- Seals the gap round a mower's blade motor, whose cup moves up and down through the housing's floor.
- Datum: underside of the floor, on the motor's axis; down is negative, mm.
- Floor: flat, with a 74 hole.
- Clamp ring below it: 97.6 bore, and a recess 104.8 across and 1.4 deep for an edge of this part.
- Cup: 60.1 across at its lower end, widening upward by 0.6° a side. That end lies at −36 in the middle position and moves 15 either way. The cup doesn't turn. Three ribs on it start 25 above that end and reach radius 34.6 where they dip below the floor.
- A hose clip, 5 wide, grips this part on the cup.
- It should barely resist the height knob.
- Splashing water, clippings, sun-warmed housing; a few height changes a month.
- 30,000 a year.

At the lowest cut, the flange and the clip's edge are 47 mm apart along a slant. A plain sleeve of that length would bunch up at the highest cut, so I fold the wall: 62 mm of it, in a zigzag between radius 35 and 48. It unfolds rather than stretches, which keeps the pull on the knob low. As moulded, the rounded inner folds stay outside radius 35.7, clear of the cup's ribs.

EPDM stands weather and wet grass, and is pressed and cured in a split mould. The part is moulded in the shape of the middle position, so it is folded or opened by only 15 mm either way. A wall of 1 mm bends easily; rounded folds spread the strain.

The upper edge is a flat flange, 1.8 mm thick and 104 mm across. The ring's 1.4 mm recess squeezes it by 22% against the floor.

The lower end is a cuff, 7 mm long with a bore of 59.9 mm. It sits snugly on the cup and gives the 5 mm clip a margin at both edges.

The part in FreeCAD (millimetres):

```python
"""Cutter bellows. z = 0 lies on the chassis floor; it is drawn at the middle cutting height.
62 mm of wall lie between flange and clip, which are 47 apart at the lowest cut; it then pulls with 7 N."""

import math

import FreeCAD as App
import Part
from FreeCAD import Vector

STEP_Z = 92
CUT_HEIGHT = 35
CUP_R = 31
CUP_FLOOR = 21
BELLOWS_R, BELLOWS_WALL, BELLOWS_FLANGE = 48, 1, 4


def turned(points):
    """A profile of r, z revolved about an upright axis."""
    corners = [Vector(r, 0, z) for r, z in points]
    profile = Part.Face(Part.makePolygon(corners + corners[:1]))
    return profile.revolve(Vector(0, 0, 0), Vector(0, 0, 1), 360)


def folds(line, wall):
    """A rubber wall along a line of r, z that falls all the way."""
    radius = wall * 0.8
    points = [Vector(r, 0, z) for r, z in line]
    ways = [(b - a).normalize() for a, b in zip(points, points[1:])]

    # Points and directions along the middle of the wall, three to each rounded corner
    path = [(points[0], ways[0])]
    for p, u, v in zip(points[1:-1], ways, ways[1:]):
        half = u.getAngle(v) / 2
        t = radius * math.tan(half)
        inward = (v - u).normalize()
        middle = p + inward * (radius / math.cos(half) - radius)
        path += [(p - u * t, u), (middle, (u + v).normalize()), (p + v * t, v)]
    path.append((points[-1], ways[-1]))

    # Down one side of the wall and back up the other
    down = [p + u.cross(Vector(0, 1, 0)) * (wall / 2) for p, u in path]
    up = [p - u.cross(Vector(0, 1, 0)) * (wall / 2) for p, u in reversed(path)]
    edges = []
    for side, other in ((down, up), (up, down)):
        edges.append(Part.LineSegment(side[0], side[1]).toShape())
        for i in range(1, len(side) - 1, 3):
            edges.append(Part.Arc(side[i], side[i + 1], side[i + 2]).toShape())
            edges.append(Part.LineSegment(side[i + 2], side[i + 3]).toShape())
        edges.append(Part.LineSegment(side[-1], other[0]).toShape())

    section = Part.Face(Part.Wire(edges))
    return section.revolve(Vector(0, 0, 0), Vector(0, 0, 1), 360)


r, cuff, foot = BELLOWS_R, CUP_R - 0.55, CUT_HEIGHT + CUP_FLOOR - STEP_Z
bellows = folds([(r, -0.8), (r, -6), (37, -10), (r, -15), (35, -20), (r - 2, -25), (cuff, -29), (cuff, foot)], BELLOWS_WALL)
flange = turned([(r - 0.6, 0), (r + BELLOWS_FLANGE, 0), (r + BELLOWS_FLANGE, -1.8), (r - 0.6, -1.8)])

result = bellows.fuse(flange).removeSplitter()
Part.show(result)
```
